- Connects a cutter motor's shaft to a plastic blade disc under a lawn mower.
- Datum: the shoulder on the shaft, measured downward along the axis.
- Shaft: 8 mm with a flat 3 mm from the axis. The shoulder is 10 mm across; the shaft ends at 12.2 mm and has an M4 thread in its end, for a screw with a 12 mm washer.
- Disc: its upper face lies at 10 mm. It is 3 mm thick, with a central hole of 14.3 mm and four 4.5 mm holes on a 28 mm circle, for M4 × 10 screws from below.
- Motor screws: four heads, between 14.4 and 23.6 mm from the axis, hang down to 1.2 mm.
- 2,800 rpm; 0.3 N m steady, about 1.5 N m for a tenth of a second when braked.
- Wet grass. 100,000 a year.

Braking sets the load. On the shaft's flat, 1.5 N m acts at about 1.8 mm from the axis, so some 840 N press on half the flat, 2.65 × 12.2 mm. That is 26 MPa on average: easy for aluminium, too much for a plastic disc in the long run. Hence a metal hub of die-cast A380.

- The boss is only 17 mm across for the first 3 mm, so that it passes inside the motor's screw heads.
- Below it a flange of 40 mm, 7 mm thick, backs the disc and gives the four M4 threads their full 7 mm.
- A 14 mm spigot centres the disc. It ends at 12.5 mm, 0.3 mm beyond the shaft, so the washer clamps the hub against the shoulder and not the shaft's end.

The holes are drilled and tapped. The keyed bore is broached to 8.06 mm, because a cast bore would need draft and run out of true.

CAD program (OpenSCAD, mm):

```openscad
// Disc hub. Here z points up, and the shaft's shoulder, the brief's datum, lies at z = 77.

$fn = 96;

MOTOR_SHAFT = 8;
MOTOR_FLAT = 3;
DISC_SCREW_R = 14;
HUB_Z = 67;

eps = 0.01;

function unit(v) = v / norm(v);

// The arc of the given radius that rounds corner p between its neighbours a and b.
function rounded(a, p, b, radius, steps = 16) =
    let (
        u = unit(a - p),
        v = unit(b - p),
        half = acos(u * v) / 2,
        sweep = 180 - 2 * half,
        centre = p + unit(u + v) * radius / sin(half),
        from = p + u * radius / tan(half) - centre,
        to = p + v * radius / tan(half) - centre
    )
    [for (k = [0:steps])
        centre + (from * sin(sweep * (1 - k / steps)) + to * sin(sweep * k / steps)) / sin(sweep)];

// A round with one flat, which faces +y.
module d_section(d, flat, start, end) {
    translate([0, 0, start])
        linear_extrude(end - start)
            intersection() {
                circle(d = d);
                translate([-d, -d]) square([2 * d, d + flat]);
            }
}

module disc_screws() {
    for (k = [0:3])
        rotate(45 + 90 * k) translate([DISC_SCREW_R, 0, 0]) children();
}

HUB_BORE = [MOTOR_SHAFT + 0.06, MOTOR_FLAT + 0.03];
HUB_RIM = [20, HUB_Z];
HUB_EDGE = [19.8, HUB_Z + 7];
HUB_NECK = [8.6, HUB_Z + 7];
HUB_TOP = [8.4, HUB_Z + 10];
HUB_PROFILE = concat(
    [[0, HUB_Z - 2.5], [6.9, HUB_Z - 2.5], [7, HUB_Z], HUB_RIM],
    rounded(HUB_RIM, HUB_EDGE, HUB_NECK, 0.8),
    rounded(HUB_EDGE, HUB_NECK, HUB_TOP, 0.8),
    [HUB_TOP, [0, HUB_Z + 10]]
);

module hub() {
    difference() {
        rotate_extrude() polygon(HUB_PROFILE);
        d_section(HUB_BORE[0], HUB_BORE[1], HUB_Z - 4, HUB_Z + 11);
        disc_screws() translate([0, 0, HUB_Z - 1]) cylinder(d = 4, h = 9);
    }
}

hub();
```
